Small gear for the motor shaft of a toy rotor drive, 400,000 a year. All heights are measured down from the motor's front face, in mm.

The motor shaft is 1 across and 5 long, plain and round. The mating gear is acetal: 60 teeth, module 0.4, 20°, shifted by −0.35 and thinned by 0.08 for backlash, at 13.8 centres, with its teeth from 1.7 to 3.5 down. The frame's floor lies from 0 to 0.8 down, with a 5.2 hole through which this gear passes when the motor is put in. The pod's floor is 4.1 down.

It turns at 35,000 rpm and carries at most 1.4 mN m, dry, beside a warm motor and in damp air. It must not slip on the shaft, and it should run quietly.

The centres leave 2 × 13.8 / 0.4 − 60 = 9 teeth. So few teeth have thin roots, so I shift the profile by +0.35, which the mating gear's −0.35 allows. The outside grows to 4.68 mm, and 0.96 mm of material stays between tooth root and bore.

Nylon runs well against acetal, damps noise and is tough enough for a press fit. The gear is injection moulded. At 1.4 mN m a tooth carries 1.4 / 1.8 = 0.8 N.

The bore is 0.96 mm for the plain 1 mm shaft. After a 0.3 mm lead-in it grips over 3.1 mm. I estimate that it slips at about 5 mN m when hot and damp, over three times the load; that needs a test.

The teeth are 2.6 mm long, so they overlap the mating face at both ends. A 0.8 mm collar above them backs the teeth and the press fit. At 4.78 mm it still passes the 5.2 mm hole.

CAD program (FreeCAD, mm):

```python
"""Pinion. z = 0 is its free end, 3.7 below the motor's front face; z runs up toward the motor."""

import math
import FreeCAD as App
import Part
from FreeCAD import Vector

PLAY = 0.1
FIRM = 0.04
MODULE = 0.4
PINION_TEETH = 9
SHIFT = 0.35
PINION_ADDENDUM = 1
PINION_L = 3.4
PINION_COLLAR = 0.8
MOTOR_SHAFT_D = 1


def lean(height, draft):
    return abs(height) * math.tan(math.radians(draft))


def polar(r, angle):
    return Vector(r * math.cos(math.radians(angle)), r * math.sin(math.radians(angle)), 0)


def post(d, z0, z1, draft):
    """A round boss or core pin, d across at z0, narrowing toward z1 (widening, if the draft is negative)."""
    base, axis = Vector(0, 0, z0), Vector(0, 0, z1 - z0)
    if not draft:
        return Part.makeCylinder(d / 2, abs(z1 - z0), base, axis)
    return Part.makeCone(d / 2, d / 2 - lean(z1 - z0, draft), abs(z1 - z0), base, axis)


def gear_outline(teeth, shift, addendum, backlash=0.0):
    """Involute teeth at 20 degrees, the first centred on +x."""
    pressure, pitch = math.radians(20), MODULE * teeth / 2
    base, root, tip = pitch * math.cos(pressure), pitch + MODULE * (shift - 1.25), pitch + MODULE * (shift + addendum)
    thick = MODULE * (math.pi / 2 + 2 * shift * math.tan(pressure)) - backlash
    involute = lambda a: math.tan(a) - a
    half = lambda r: math.degrees(thick / (2 * pitch) + involute(pressure) - involute(math.acos(min(base / r, 1))))
    start = max(base, root)
    edges = []
    for k in range(teeth):
        at = 360 * k / teeth
        for side in (1, -1):
            flank = [polar(r, at + side * half(r)) for r in (start, (start + tip) / 2, tip)]
            edges.append(Part.Arc(*flank).toShape())
            if root < base:
                edges.append(Part.makeLine(polar(root, at + side * half(root)), polar(base, at + side * half(base))))
        edges.append(Part.makeLine(polar(tip, at - half(tip)), polar(tip, at + half(tip))))
        edges.append(Part.makeLine(polar(root, at + half(root)), polar(root, at + 360 / teeth - half(root))))
    return Part.Face(Part.Wire(Part.sortEdges(edges)[0]))


PINION_D = MODULE * (PINION_TEETH + 2 * (SHIFT + PINION_ADDENDUM))

pinion = gear_outline(PINION_TEETH, SHIFT, PINION_ADDENDUM).extrude(Vector(0, 0, PINION_L - PINION_COLLAR))
pinion = pinion.fuse(post(PINION_D + PLAY, PINION_L - PINION_COLLAR, PINION_L, 0)).removeSplitter()
pinion = pinion.cut(Part.makeCylinder((MOTOR_SHAFT_D - FIRM) / 2, PINION_L))
pinion = pinion.cut(post(MOTOR_SHAFT_D + 0.3, PINION_L, PINION_L - 0.4, 30))

result = pinion
Part.show(result)
```
